- Joins the cheeks to the right side of a toy beetle's head, and shows behind them as a thin collar that is broad at the top.
- Datum: centre of the stud row on the face toward the head; x forward, y up the head, z outward.
- Head side, z = 0: two 4.87 studs, 1.7 high, at x = 0, y = ±4.
- Outer side, z = 3.2: one cheek on each of two seats, 4.8 across, at x = 0, y = ±4. Under the cheeks' curved skin the seats are 2.3 deep at the back but only 1.7 at the front. The cheeks' front halves reach inward ahead of x = 4.1.
- The head nods about an axis along z at x = −8.2, y = 5.0, from 65° up to 24° down. The body's upright front wall stands 4.4 behind that axis. Lower down, 8 to 12 under the axis, the right front hip reaches to 1.6 behind it with its leg swung 20° forward.
- Hand assembly, about 10 N a stud.
- 50,000 a year.

The nodding head decides the outline. The collar may reach back past the neck axis only where it stays within 4.4 of it, so the tail ends at x = −11.5 and its rounded top corner just passes the wall. From there the rear edge slants forward to x = −3.9 at the bottom. A square tail would swing into the body as the head goes down. The slanted edge meets the right front hip just past 24°, and that ends the nod.

The rest is a 1 × 2 plate, 3.2 thick, moulded in ABS with a straight pull. The two studs on the head side sit in a room 4.8 wide with a 3.1 pin between them. Two 4.87 studs outside take the cheeks, 0.07 tight. They can't be taller than 1.7: their narrowed tips clear the cheeks' skin by only 0.06.

The tail is hollowed from the head side to 1.2 walls and the same 1.2 roof as the stud room, so it cools evenly. Its rear end keeps a 0.9 land instead of running out to a feather edge.

CAD program (FreeCAD, mm):

```python
"""Right wedge plate. Two studs in a row along y; the wing stands out behind them, widest at +y."""

import math

import FreeCAD as App
import Part
from FreeCAD import Vector

PITCH = 8
PLAY = 0.1  # a face stands this far inside its grid line
PLATE = 3.2
HALF = PITCH / 2 - PLAY
WALL = 1.5
SOCKET_DEPTH = 2
STUD_D = 4.87  # 0.07 tight in its seat
STUD_H = 1.7
STUD_LAND = 0.6  # a stud grips only at the seat's rim, where the wall gives
RELIEF = 0.1  # a stud or shank tapers this much a side beyond its land
PIN_D = 3.1  # guides the studs and leaves the gripping to the walls
CORNER = 0.4  # inside a stud seat
LEAD_IN = 0.3
EDGE = 0.15
WEDGE_TAIL = 7.6  # 0.4 short of the pitch, so that it swings clear of the body's front wall
WEDGE_LAND = 0.9
WEDGE_WALL = 1.2


def span(studs):
    return studs * PITCH - 2 * PLAY


def prism(points, height):
    """A straight prism standing on z = 0."""
    corners = [Vector(x, y, 0) for x, y in points]
    return Part.Face(Part.makePolygon(corners + corners[:1])).extrude(Vector(0, 0, height))


def soften(part, radius=EDGE):
    """Rounds every edge but those of the rim, where the mould parts."""
    return part.makeFillet(radius, [e for e in part.Edges if e.BoundBox.ZMax > 0.01])


def peg(origin, diameter, length, land):
    """A stud or shank standing at the origin: its gripping land, a slight taper and its lead-in."""
    r = diameter / 2
    points = [(0, 0), (r, 0), (r, land), (r - RELIEF, length - LEAD_IN), (r - RELIEF - LEAD_IN, length), (0, length), (0, 0)]
    section = Part.Face(Part.makePolygon([origin + Vector(x, 0, z) for x, z in points]))
    return section.revolve(origin, Vector(0, 0, 1), 360)


def underside(nx, ny):
    """The room for the studs below: they wedge between the walls and the pin."""
    length, width = span(nx) - 2 * WALL, span(ny) - 2 * WALL
    room = Part.makeBox(length, width, SOCKET_DEPTH, Vector(-length / 2, -width / 2, 0))
    room = room.makeFillet(CORNER, [e for e in room.Edges if e.BoundBox.ZLength > SOCKET_DEPTH / 2])
    return room.cut(Part.makeCylinder(PIN_D / 2, SOCKET_DEPTH))


wide = span(2) / 2
wedge = soften(prism([(HALF, -wide), (HALF, wide), (-HALF - WEDGE_TAIL, wide), (-HALF - WEDGE_TAIL, wide - WEDGE_LAND), (-HALF, -wide)], PLATE))

# The wing's hollow is a triangle, WEDGE_WALL inside the slanting side and the back
rise = 2 * wide - WEDGE_LAND
slant = math.hypot(WEDGE_TAIL, rise)
back = wide - WEDGE_WALL
tip = -HALF - WEDGE_TAIL * (back + wide) / rise + WEDGE_WALL * slant / rise
front = -wide + WEDGE_WALL * slant / WEDGE_TAIL
hollow = prism([(-HALF, front), (-HALF, back), (tip, back)], SOCKET_DEPTH)
wedge = wedge.cut(hollow).cut(underside(1, 2))

studs = [peg(Vector(0, y, PLATE), STUD_D, STUD_H, STUD_LAND) for y in (-PITCH / 2, PITCH / 2)]
result = wedge.multiFuse(studs).removeSplitter()
Part.show(result)
```
